- Moving rear edge of a small UAV's wing, the inboard one of two segments on one rod. One is needed on each side.
- Datum: hinge axis, at the middle of the segment's length.
- Fixed ribs stand at 64.9 mm on either side. Their outline continues the wing: flat underside 2.8 mm below the axis, 5.6 mm thick at the axis, 1.1 mm thick at the trailing edge, 20 mm behind it. The inboard one is cut off 16.5 mm behind the axis, where it is 2.5 mm thick.
- The wing's rear edge is an upright face 3.2 mm ahead of the axis.
- A 2 mm steel rod, pushed in last from the wing tip, drives the segment. It has 8 mm long flats centred 32 mm either side of the middle, and must stay free in the ribs.
- Travel ±20°; up to 14 N mm of air load at 30 m/s.
- Both segments must be set level with each other after the rod is in.
- 400 a year.

The segment must be set level on a rod that is already in place, without glue reaching the ribs. So the bore is 2.2 mm, loose on the rod, and glue goes in afterwards through two 1.5 mm ports. They sit over the rod's flats, 32.6 mm from the ends, and open low in the nose, inside the hinge gap.

The nose is a 5.6 mm round about the axis, so the 0.4 mm gap stays the same through the whole travel. The segment is 129.2 mm long, which leaves 0.3 mm at each rib.

It is printed in PETG standing on end, so that bore and outline come out true. Two hollow cells run right through behind the bore, with 0.6 mm skins and a web between them. Everything is symmetrical about the middle, so one shape serves both wings.

CAD program (build123d, mm):

```python
"""Inner aileron. x runs aft from the wing's leading edge, y along the span from the segment's middle, z up from the wing's underside.
The hinge axis lies at x = 44.5, z = 2.8."""

from build123d import *

CUT = Mode.SUBTRACT
SIDES = (-1, 1)  # left, right
SKIN = 0.6  # skin under the cells
GAP = 0.3  # at the ends of a control surface
CHORD = 64.5
WING_T = 5.6
AILERON_AT = 44.5  # hinge behind the leading edge
AILERON_Y = 83.7
WING_SEAM = 213.5
INNER_AILERON_L = WING_SEAM - AILERON_Y - 2 * GAP
AILERON_CELLS = (((46.4, SKIN), (53, SKIN), (53, 4), (46.4, 4.9)), ((53.6, SKIN), (61, SKIN), (61, 1.8), (57, 3.1), (53.6, 3.9)))
ROD_CHAMFER = 0.3
GLUE_BORE = 2.2
PORT_D = 1.5
AILERON_PORTS = (-32, 32)


def peg(start, way, d, length, mode=Mode.ADD):
    with Locations(Plane(start, z_dir=way)):
        Cylinder(d / 2, length, align=(Align.CENTER, Align.CENTER, Align.MIN), mode=mode)


def bore(start, way, d, length, lead=0.0):
    """A hole from start, with a lead-in at its mouth."""
    peg(start, way, d, length, CUT)
    if lead:
        with Locations(Plane(start, z_dir=way)):
            Cone(d / 2 + lead, d / 2, lead, align=(Align.CENTER, Align.CENTER, Align.MIN), mode=CUT)


def outline(plane, points):
    with BuildSketch(plane) as sketch:
        with BuildLine():
            Polyline(*points, close=True)
        make_face()
    return sketch.sketch


def along_y(shape, length, mode=Mode.ADD):
    extrude(shape, amount=length, dir=(0, 1, 0), mode=mode)


def at_y(y):
    return Plane.XZ.offset(-y)


def glue_port(x, y, z):
    """From a surface's bore out through its nose, low in the hinge gap."""
    bore((x, y, z), (-1, 0, -1), PORT_D, WING_T)


def wing_section(y, start=0.0, end=CHORD):
    with BuildSketch(at_y(y)) as sketch:
        with BuildLine():
            Spline((0, 2), (2.2, 4.4), (5, 5.25), (10, WING_T), tangents=((0, 1), (1, 0)))
            Line((10, WING_T), (AILERON_AT + 1.5, WING_T))
            ThreePointArc((AILERON_AT + 1.5, WING_T), (56, 4), (CHORD, 1.1))
            Polyline((CHORD, 1.1), (CHORD, 0), (1.2, 0))
            ThreePointArc((1.2, 0), (0.33, 0.9), (0, 2))
        make_face()
        with Locations(((start + end) / 2, 0)):
            Rectangle(end - start, 4 * WING_T, mode=Mode.INTERSECT)
    return sketch.sketch


length = INNER_AILERON_L

with BuildPart() as surface:
    along_y(wing_section(-length / 2, AILERON_AT), length)
    peg((AILERON_AT, -length / 2, WING_T / 2), (0, 1, 0), WING_T, length)
    for cell in AILERON_CELLS:
        along_y(outline(at_y(-length / 2), cell), length, CUT)
    for side in SIDES:
        bore((AILERON_AT, side * length / 2, WING_T / 2), (0, -side, 0), GLUE_BORE, length / 2, ROD_CHAMFER)
    for y in AILERON_PORTS:
        glue_port(AILERON_AT, y, WING_T / 2)

result = surface.part
```
